One half of a palletizer's cross shaft carries drive from the machine's middle to a toothed-belt pulley, with up to 60 N m in either direction and frequent reversals. Measured from the middle, a sleeve coupling reaches out to 55 mm with its key centred at 32, the pulley's key is centred at 635, and a bearing ring spans 720 to 756 in front of a plate at 758; all three have 30 mm bores, and the keys are 8 × 7 × 40. The other half ends 1 mm beyond the middle; 200 a year, and our mill has 1 m of travel.

All the bores are 30 mm, so the shaft can be one plain diameter: ground C45 bar, cut to length, with no shoulders to turn. The coupling, pulley and bearing are each fixed by their own set screws.

It runs from 1 to 756 mm. That leaves 2 mm between the two halves, fills the bearing ring and stays 2 mm clear of the plate. At 755 mm long it fits on the mill.

Two keyseats, 4 mm deep, are milled at 32 and 635 mm. They lie on the same side, so both are cut in one clamping. At 60 N m a key carries 60 / 0.015 = 4 kN. On the 3 mm that stands out of the shaft, over 32 mm of straight length, that is about 42 MPa, which C45 takes comfortably even with reversals.

The part in build123d (millimetres):

```python
"""Far transfer shaft."""

from build123d import *

X, Y, Z = Vector(1, 0, 0), Vector(0, 1, 0), Vector(0, 0, 1)
NEAR, FAR = SIDES = (-1, 1)
PLATE = 12
LIFT_TUBE = (100, 180, 3)
KEY_30, KEY_30_LONG = (8, 7, 40, 4), (8, 7, 70, 4)  # DIN 6885: width, height, length, depth in the shaft
BUTT_KEY = 32  # from where the two transfer shafts meet
LIFT_Y = 820
LIFT_IN = LIFT_Y - LIFT_TUBE[0] / 2
BELT_Y = 635
SMALL_SHAFT = 30
DRIVE_FACE = LIFT_IN - PLATE
REDUCER_W = 92


def along(at, way, x=None):
    """A place whose z points that way."""
    return Plane(origin=at, x_dir=x, z_dir=way).location


def boss(d, points, way, length, mode=Mode.ADD):
    with Locations(*[along(p, way) for p in points]):
        Cylinder(d / 2, length, align=(Align.CENTER, Align.CENTER, Align.MIN), mode=mode)


def key_outline(key, plane):
    with BuildSketch(plane) as s:
        SlotOverall(key[2], key[0], rotation=90)
    return s.sketch


def keyseats(d, key, places):
    for z in places:
        extrude(key_outline(key, Plane((d / 2 - key[3], 0, z), Y, X)), key[3], mode=Mode.SUBTRACT)


s = FAR

with BuildPart() as p:
    boss(SMALL_SHAFT, [(0, 0, s)], s * Z, DRIVE_FACE - 3)
    keyseats(SMALL_SHAFT, KEY_30, [s * BUTT_KEY, s * BELT_Y])
    if s == NEAR:
        keyseats(SMALL_SHAFT, KEY_30_LONG, [REDUCER_W / 2 - DRIVE_FACE])

result = p.part
```
